Design the latch plate that keeps a circuit breaker closed until it is told to open. Two plates share one axle, 8,000 a year.

From the axle's axis (12.03 mm seat):
- roller pin, 6 mm: 31.6 mm ahead, 11 mm below
- spring pin, 6 mm: 15 mm behind, 3 mm above; 12.5 N upward
- release shaft, 10 mm, half cut away at the latch: axis 48 mm ahead, 5 mm above

All three pins must sit tight. The main link presses the roller with 1.9 kN, along a line 4.5 mm from the axle's axis, which drives the latch's tip up against the shaft. Buttons and small coils turn that shaft, so the latch must not load it with torque. Once released, the tip rises 17° past it. The shaft may spring back only when the tip is down again.

Each plate has the space from 6 to 11 mm off the middle. Indoors, little maintenance.

The release must stay light although 1.9 kN stands behind it. The roller's force acts 4.5 mm from the axle and the tip is 48 mm away, so the shaft gets 1,900 × 4.5/48 = 180 N from both plates.

The tip ends in a flat land, 6 mm long and level with the axle. Its edge lies exactly below the shaft's axis. The force then passes through the shaft's centre, and turning it takes only friction.

Below that edge the front face is an arc of 48 mm radius about the axle. It runs on for 18°, 1° more than the lift, so the shaft stays turned until the latch has dropped.

The plates are 4 mm 16MnCr5, blanked and case-hardened, since the edge slides under load. The axle hole is 12 mm, the pin holes 5.99 mm, all for press fits. At least 3 mm of metal surrounds each.

The part in CadQuery (millimetres):

```python
"""Opening latch. It is drawn in the breaker's coordinates: the axle's axis is at x = 88, z = 265, ahead is -x and up is +z.
y = 0 is the middle of the plate's thickness."""

import math
import cadquery as cq

UNDER = 0.01  # the seat of a dowel is so much under its size


def polar(centre, radius, angle):
    return centre[0] + radius * math.cos(math.radians(angle)), centre[1] + radius * math.sin(math.radians(angle))


def heading(a, b):
    return math.degrees(math.atan2(b[1] - a[1], b[0] - a[0]))


def turned(point, centre, angle):
    return polar(centre, math.dist(centre, point), heading(centre, point) + angle)


MAIN_PIVOT = (68, 222)
LINK_T = 4
LATCH_PIVOT = (88, 265)
LATCH_TAIL = (103, 268)
LATCH_ROLLER = polar(MAIN_PIVOT, 34, 110)
OPEN_SHAFT = (40, 270)
LATCH_SWING = -17


def belt(plane, *discs):
    """The outline drawn tight, anticlockwise, round (centre, radius) discs; a negative radius is a hollow, none a corner."""
    runs = []
    for (a, ra), (b, rb) in zip(discs, discs[1:] + discs[:1]):
        out = heading(a, b) - 90 + math.degrees(math.asin(max(-1, min(1, round((ra - rb) / math.dist(a, b), 12)))))
        runs.append((polar(a, ra, out), polar(b, rb, out), out))
    outline = cq.Workplane(plane).moveTo(*runs[-1][1])
    for (centre, r), (_, _, before), (leave, reach, after) in zip(discs, runs[-1:] + runs, runs):
        if r:
            turn = (after - before) % 360 if r > 0 else -((before - after) % 360)
            outline = outline.threePointArc(polar(centre, r, before + turn / 2), leave)
        if math.dist(leave, reach) > 1e-5:
            outline = outline.lineTo(*reach)
    return outline.close()


def latch_edge(shaft):
    return shaft[0], shaft[1] - 5


def latch_tip(shaft, pivot, lift):
    """The corners of a latch's tip under a half-shaft. Its land presses through the shaft's centre, so that only friction resists the release.
    Its face is an arc about the latch's pivot: it holds the shaft turned through the whole lift, and lets it return only when the latch is down."""
    edge = latch_edge(shaft)
    return (polar(edge, 6, 0), 0), (edge, 0), (pivot, math.dist(pivot, edge)), (turned(edge, pivot, 1 - lift), 0)


def make_opening_latch():
    return (
        belt("XZ", *latch_tip(OPEN_SHAFT, LATCH_PIVOT, LATCH_SWING), (LATCH_ROLLER, 7), (LATCH_PIVOT, 10), (LATCH_TAIL, 6), (polar(LATCH_PIVOT, 0.5, 90), 10))
        .pushPoints([LATCH_PIVOT])
        .circle(12 / 2)
        .pushPoints([LATCH_ROLLER, LATCH_TAIL])
        .circle((6 - UNDER) / 2)
        .extrude(LINK_T / 2, both=True)
    )


result = make_opening_latch()
```
